Anyone looking into the front of this lens should see a clean, dark face with space for the lens's name, not screws and threads. The ring that provides it goes into a filter mount whose M43 x 0.75 thread runs from 1.3 to 5.6 mm in front of an internal shoulder (the datum, 41 mm bore); filters need the last 2 mm of that thread. Inside it stand the barrel's nose, 34.95 mm across and 2.5 mm high, and a 33 mm glass retainer that ends at 2.6 mm with a 31.6 mm opening, which must stay clear. It carries no load but its own weight and mustn't shake loose; 20,000 a year.

The filter thread is already there, so the ring screws into it and needs no fixings of its own. It is turned from 6061 aluminium and black anodised.

It seats on the shoulder and is 3.6 mm high, which leaves exactly the 2 mm that filters need. Of its thread 2.3 mm is engaged, ample for a ring that carries only itself, with thread locker against shaking.

Behind the face the bore is 38 mm, clear of the nose. At the front a lip 0.7 mm thick closes in to 32.4 mm. That covers the edge of the 33 mm retainer but stays outside its 31.6 mm opening. The lip starts at 2.9 mm, 0.3 mm above the retainer, so it never presses on it.

The flat face is 4.9 mm wide, with a small step at its inner edge. It has no slots; a rubber friction tool turns it in.

The model, in CadQuery:

```python
"""Name ring."""

import cadquery as cq

FILTER_THREAD = 43
Z_NAME = 43.4
NAME_BORE = 38
Z_NAME_TOP, NAME_STEP_D, NAME_STEP, NAME_MOUTH, Z_NAME_LIP = 47, 33.2, 0.3, 32.4, 46.3

ring = (
    cq.Workplane("XY")
    .circle(FILTER_THREAD / 2)
    .circle(NAME_MOUTH / 2)
    .extrude(Z_NAME_TOP - Z_NAME)
    .faces("<Z").workplane(origin=(0, 0, 0))
    .hole(NAME_BORE, Z_NAME_LIP - Z_NAME)
    .faces(">Z").workplane(origin=(0, 0, 0))
    .hole(NAME_STEP_D, NAME_STEP)
)

result = ring
```
